Please design the shank by which a gas valve is held in its drive's clamp. It is fixed to the valve once and then goes in and out of the clamp for years.

Take the valve's rear face as z = 0, with +z into the drive. From that face stands a boss with an M10 × 0.75 thread from z = 1.3 to 5.3, then a Ø8.7 collar to z = 8.9. The valve itself is Ø29.2, so nothing can reach the joint from the front. The clamp's bore is 15.875 mm and 12.2 mm deep, starting at z = 0. Inside the shank a Ø12.2 coupling turns, from z = 5.55 onwards.

The joint is tightened with 6 N·m and must hold 1.6 N·m in both directions at every stroke. Dry lab air. Yearly need: 2,000.

This is a short threaded sleeve, turned from stainless 303, which cuts freely and stays clean in the clamp. The outside, the thread and the seat face are made in one chucking, so the valve sits true to the drive.

The outside is Ø15.845, a slip fit of 0.03 mm in the clamp. At 11 mm long it stops 1.2 mm short of the bore's floor, so the valve's face seats first. The M10 × 0.75 thread is 5.2 mm long and takes between four and five full turns of the boss. It ends 0.35 mm before the coupling.

Beyond the thread the bore opens to 13.2 mm. That gives the coupling 0.5 mm all round and leaves a 1.3 mm wall.

A spanner can only come from the side, so two flats, 9/16 inch apart and 4 mm long, lie next to the valve. They leave over 2 mm of metal outside the thread.

CAD program (build123d, mm):

```python
"""Valve adapter."""

from math import dist
from build123d import *

LEAD, BREAK = 0.3, 0.2  # lead-in chamfer, edge break
SLIP = 0.03
CLAMP_BORE = 5 / 8 * IN
BOSS_THREAD = 10
ADAPTER_L, ADAPTER_THREAD_L, ADAPTER_BORE, ADAPTER_KEY, ADAPTER_KEY_L = 11, 5.2, 13.2, 9 / 16 * IN, 4
CUT = Mode.SUBTRACT


def profile(*corners):
    """The half section of a round piece as (radius, z), from its corners (diameter, z) or (diameter, z, chamfer)."""
    spots, points = [(c[0] / 2, c[1]) for c in corners], []
    for k, (corner, here) in enumerate(zip(corners, spots)):
        if len(corner) == 2:
            points.append(here)
        else:
            for there in (spots[k - 1], spots[(k + 1) % len(spots)]):
                points.append(tuple(a + (b - a) * corner[2] / dist(here, there) for a, b in zip(here, there)))
    return points


ADAPTER_SECTION = profile(
    (CLAMP_BORE - SLIP, 0, BREAK), (CLAMP_BORE - SLIP, ADAPTER_L, 0.5),
    (ADAPTER_BORE, ADAPTER_L, LEAD), (ADAPTER_BORE, ADAPTER_THREAD_L), (BOSS_THREAD, ADAPTER_THREAD_L), (BOSS_THREAD, 0, LEAD))


def half(points):
    with BuildSketch(Plane.XZ) as sketch:
        with BuildLine():
            Polyline(*points, close=True)
        make_face()
    return sketch.sketch


with BuildPart() as adapter:
    revolve(half(ADAPTER_SECTION), Axis.Z)
    with BuildSketch():  # flats for a 9/16 inch spanner
        Circle(CLAMP_BORE)
        Rectangle(CLAMP_BORE, ADAPTER_KEY, mode=CUT)
    extrude(amount=ADAPTER_KEY_L, mode=CUT)

result = adapter.part
```
